This is the fixed vertical axle on which the upper part of a layout instrument turns. Heights count from the top face of the plate that carries it, which has a 16 mm bore, 4.5 mm deep, and four M3 tapped holes on a 33 mm circle. A glass angle disc, 42 mm in bore and 1.5 mm thick, lies on that face and must be centred. Two bearings, 20 x 32 x 7, stand with their undersides at 9.5 and 32.5 mm; a sleeve 16 mm long parts their inner rings, and an M20 x 1 nut clamps all three, its top at 46.5 mm. Above follow a worm wheel of 18 mm bore, a 2 mm plate from 50 mm that must not turn, and an M18 x 1 nut reaching 57 mm. A slip ring, 12.5 mm across, stands inside from 32.5 mm up, with its lead and plug going down. Turning screw heads pass 4.8 mm up, at 18 to 22 mm radius. A hand may push with 20 N at 160 mm; the drive passes 0.4 N m. 2,000 a year.

Everything here shares one axis, so the spindle is turned from one bar of stainless steel 303, and its bearing seats are ground.

The slip ring sets the inside: a 12.6 mm bore from the top, ending on a ledge at 32.5 mm, and 11.5 mm below it for the lead. The bearings set the outside at 20 mm. Bending is slight: 20 N × 150 mm over a section modulus of 699 mm³ is 4.3 MPa.

- **Foot:** a 15.98 mm pilot, 3 mm long, enters the plate. The flange is 41.96 mm across, so it centres the glass disc too. It is 3.5 mm thick, and its screws are countersunk, because other screw heads pass 1.3 mm above it.
- **Lower shoulder:** 23 mm across, it carries the lower bearing's inner ring.
- **Neck:** it steps down to 18 mm for wheel and clutch. A flat 7.8 mm from the axis keys the plate that must not turn. It leaves 1.5 mm of wall over the slip ring's bore, enough for 0.4 N m.

CAD program (FreeCAD, mm):

```python
"""Spindle. Here z = 0 lies 55.5 mm below the plate's top face, which is at DOME_Z[1]."""

import FreeCAD as App
import Part
from FreeCAD import Vector
import math

DOME_Z = (51, 55.5)
PAN_BEARING, PAN_BEARING_Z = (20, 32, 7), (65, 88)  # 6804
SPINDLE_PILOT, SPINDLE_FLANGE, SPINDLE_FLANGE_Z, SPINDLE_SCREW_R = 16, 42, 59, 16.5
SPINDLE_NECK, SPINDLE_FLAT, SPINDLE_BORE, SPINDLE_TOP = 18, 7.8, 11.5, 113
SLIP_RING, SLIP_RING_Z = (12.5, 19), 88
PAN_WHEEL_Z = (102.5, 107.5)
WASHER_T = 0.5
PAN_WEB = (54, 2.5)  # the dish in the pan wheel: diameter, and what it leaves
CLEAR = {2: 2.4, 2.5: 2.9, 3: 3.4}


def polar(r, degrees):
    return r * math.cos(math.radians(degrees)), r * math.sin(math.radians(degrees))


def circle_of(r, count, first=0):
    return [polar(r, first + k * 360 / count) for k in range(count)]


def chamfered(points):
    """The corners of a closed outline; a third number is the chamfer of that corner."""
    out = []
    for before, here, after in zip([points[-1], *points], points, [*points[1:], points[0]]):
        p = Vector(here[0], 0, here[1])
        if len(here) > 2:
            out += [p + (Vector(q[0], 0, q[1]) - p).normalize() * here[2] for q in (before, after)]
        else:
            out.append(p)
    return out


def turn(points):
    """Revolves the half section (r, z) about Z."""
    corners = chamfered(points)
    face = Part.Face(Part.makePolygon(corners + corners[:1]))
    return face.revolve(Vector(0, 0, 0), Vector(0, 0, 1), 360)


SPINDLE_SCREWS = circle_of(SPINDLE_SCREW_R, 4, 45)
PAN_FACE_Z = PAN_WHEEL_Z[0] - WASHER_T
PAN_PLATE_Z = PAN_WHEEL_Z[0] + PAN_WEB[1] + WASHER_T
SPINDLE = [(SPINDLE_BORE / 2, DOME_Z[1] - 3, 0.5), (SPINDLE_PILOT / 2 - 0.01, DOME_Z[1] - 3, 0.5), (SPINDLE_PILOT / 2 - 0.01, DOME_Z[1]), (SPINDLE_FLANGE / 2 - 0.02, DOME_Z[1], 0.3), (SPINDLE_FLANGE / 2 - 0.02, SPINDLE_FLANGE_Z, 0.5), (11.5, SPINDLE_FLANGE_Z), (11.5, PAN_BEARING_Z[0]),
           (PAN_BEARING[0] / 2, PAN_BEARING_Z[0]), (PAN_BEARING[0] / 2, PAN_FACE_Z - 0.3, 0.6), (SPINDLE_NECK / 2, PAN_FACE_Z - 0.3), (SPINDLE_NECK / 2, SPINDLE_TOP, 0.6),
           (SLIP_RING[0] / 2 + 0.05, SPINDLE_TOP, 0.5), (SLIP_RING[0] / 2 + 0.05, SLIP_RING_Z), (SPINDLE_BORE / 2, SLIP_RING_Z)]
SINK_D = 6.8  # for ISO 10642 M3

spindle = turn(SPINDLE)
spindle = spindle.cut(Part.makeBox(4, SPINDLE_NECK, 20, Vector(SPINDLE_FLAT, -SPINDLE_NECK / 2, PAN_PLATE_Z - 1)))
for x, y in SPINDLE_SCREWS:
    top = Vector(x, y, SPINDLE_FLANGE_Z)
    down = Vector(0, 0, -1)
    spindle = spindle.cut(Part.makeCylinder(CLEAR[3] / 2, SPINDLE_FLANGE_Z - DOME_Z[1] + 1, top, down))
    spindle = spindle.cut(Part.makeCone(SINK_D / 2, CLEAR[3] / 2, (SINK_D - CLEAR[3]) / 2, top, down))

result = spindle
Part.show(result)
```
